- Closes the thigh cuff of a walking exoskeleton behind and inside the patient's right leg.
- It hooks onto two fixed pieces, a rear band and a front flap. Both carry hook tape 50 mm wide; this strap is lined with loop tape that holds 10 N/cm² in shear.
- Angles count from the thigh's front toward the outside. Fully tight, the cuff with its pad is about 470 mm round inside, and the hooks' face has a radius of 81 mm. The band's hooks run from 111° to 283°, the flap's from 302° to 407°. Riveted plates cover them from 115° to 125° and from 395° to 405°; the strap must end short of both.
- The tapes' middle drops by 68 mm from the outside of the leg to the inside, in a smooth wave.
- Thighs: 500 to 650 mm round.
- Pull: 690 N from the thigh, shared by both ends.
- 100 a year; washed often.

Each end must hold 690 / 2 = 345 N. At 10 N/cm² a 50 mm strap needs 69 mm of lap, so I keep at least 80 mm, which, less the rounded corners, holds about 380 N.

With the cuff fully tight, the strap runs from 128° to 392°, about 382 mm. It then laps the rear band by 219 mm and the flap by 127 mm. Of these 346 mm, 186 mm can go before both laps are down to 80. The largest thigh uses 650 − 470 = 180 mm, so only about 6 mm are left over.

A straight strip would wrinkle on the sloping tapes, so the edges follow their wave, 50 mm apart. The ends are rounded by 21 mm, which leaves no sharp corner to peel up.

The strap is 2 mm fabric, cut flat as a pattern for the right leg and then shaped. A change of pattern costs no tool.

The part in CadQuery (millimetres):

```python
"""Right thigh strap, drawn upside down: z points down the thigh from the height of the hip's axis, the thigh's front looks toward -y and its outside toward +x."""

import math
import cadquery as cq

THIGH_R = 78
TAPE_T = 1  # hook or loop tape as mated
THIGH_DROP = 68


def thigh_line(angle):
    """Height of the thigh strap's middle."""
    return 141 + THIGH_DROP * math.sin(math.radians(angle - 90) / 2) ** 2


LEG_STRAP_T = 2
LEG_STRAP_HALF = 25
TAB_R = 21

START, END = 128, 392  # angles from the limb's front toward +x
MIDDLE_R = THIGH_R + LEG_STRAP_T + 2 * TAPE_T + LEG_STRAP_T / 2
LENGTH = MIDDLE_R * math.radians(END - START)

HEIGHTS = [thigh_line(START + (END - START) * k / 8) for k in range(9)]
RATES = [b - a for a, b in zip(HEIGHTS, HEIGHTS[1:])]
SLOPES = [RATES[0], *(2 * p * q / (p + q) if p * q > 0 else 0 for p, q in zip(RATES, RATES[1:])), RATES[-1]]


def middle(along):
    """Height of the middle so far along the strap, on a curve that doesn't overshoot HEIGHTS."""
    share = 8 * along / LENGTH
    k = max(0, min(int(share), 7))
    t = share - k
    return (
        (1 + 2 * t) * (1 - t) ** 2 * HEIGHTS[k]
        + t * t * (3 - 2 * t) * HEIGHTS[k + 1]
        + t * (1 - t) * ((1 - t) * SLOPES[k] - t * SLOPES[k + 1])
    )


def frame(along):
    """The plane that touches the strap's middle there: x runs along the strap, y along z, and it faces outward."""
    heading = math.radians(START) + along / MIDDLE_R
    c, s = math.cos(heading), math.sin(heading)
    return cq.Plane(origin=(MIDDLE_R * s, -MIDDLE_R * c, 0), xDir=(c, s, 0), normal=(s, -c, 0))


def skin(along, side):
    """A point of the outer (1) or inner (-1) face, seen from above."""
    spot = frame(along).toWorldCoords((0, 0, side * LEG_STRAP_T / 2))
    return spot.x, spot.y


def section(k, count):
    """The strap's cross-section, thicker than the cloth; the first and the last stand clear of its ends."""
    along = LENGTH * k / count
    here = frame(along)
    origin = here.toWorldCoords((0.2 * ((k == count) - (k == 0)), middle(along), 0))
    plane = cq.Plane(origin=origin, xDir=(0, 0, 1), normal=here.xDir)
    return cq.Workplane(plane).rect(2 * LEG_STRAP_HALF, LEG_STRAP_T + 3).val()


def between_edges():
    """The room between the strap's lower and upper edge."""
    count = 6 * math.ceil(LENGTH / 45)
    rooms = [
        cq.Solid.makeLoft([section(k, count) for k in range(first, first + 7)])
        for first in range(0, count, 6)
    ]
    return cq.Workplane(obj=rooms[0].fuse(*rooms[1:]))


def offcut(end, inward, out):
    """What rounding takes off the lower (-1) or upper (1) corner of an end."""
    r = TAB_R
    spots = [
        (inward * (s - r / 3), middle(end + inward * max(s, 0)) + out * (LEG_STRAP_HALF + w))
        for s, w in ((-0.3, -r), (r / 3, -r / 3), (r, 0.3), (r, 3), (-3, 3), (-3, -r))
    ]
    return (
        cq.Workplane(frame(end + inward * r / 3))
        .moveTo(*spots[0])
        .threePointArc(spots[1], spots[2])
        .polyline(spots[3:], includeCurrent=True)
        .close()
        .extrude(LEG_STRAP_T / 2 + 3, both=True)
    )


bottom, top = min(HEIGHTS) - LEG_STRAP_HALF, max(HEIGHTS) + LEG_STRAP_HALF

strap = (
    cq.Workplane("XY", origin=(0, 0, bottom - 1))
    .moveTo(*skin(0, -1))
    .threePointArc(skin(LENGTH / 2, -1), skin(LENGTH, -1))
    .lineTo(*skin(LENGTH, 1))
    .threePointArc(skin(LENGTH / 2, 1), skin(0, 1))
    .close()
    .extrude(top - bottom + 2)
    .intersect(between_edges())
)

for end, inward in ((0, 1), (LENGTH, -1)):
    for out in (-1, 1):
        strap = strap.cut(offcut(end, inward, out))

result = strap
```
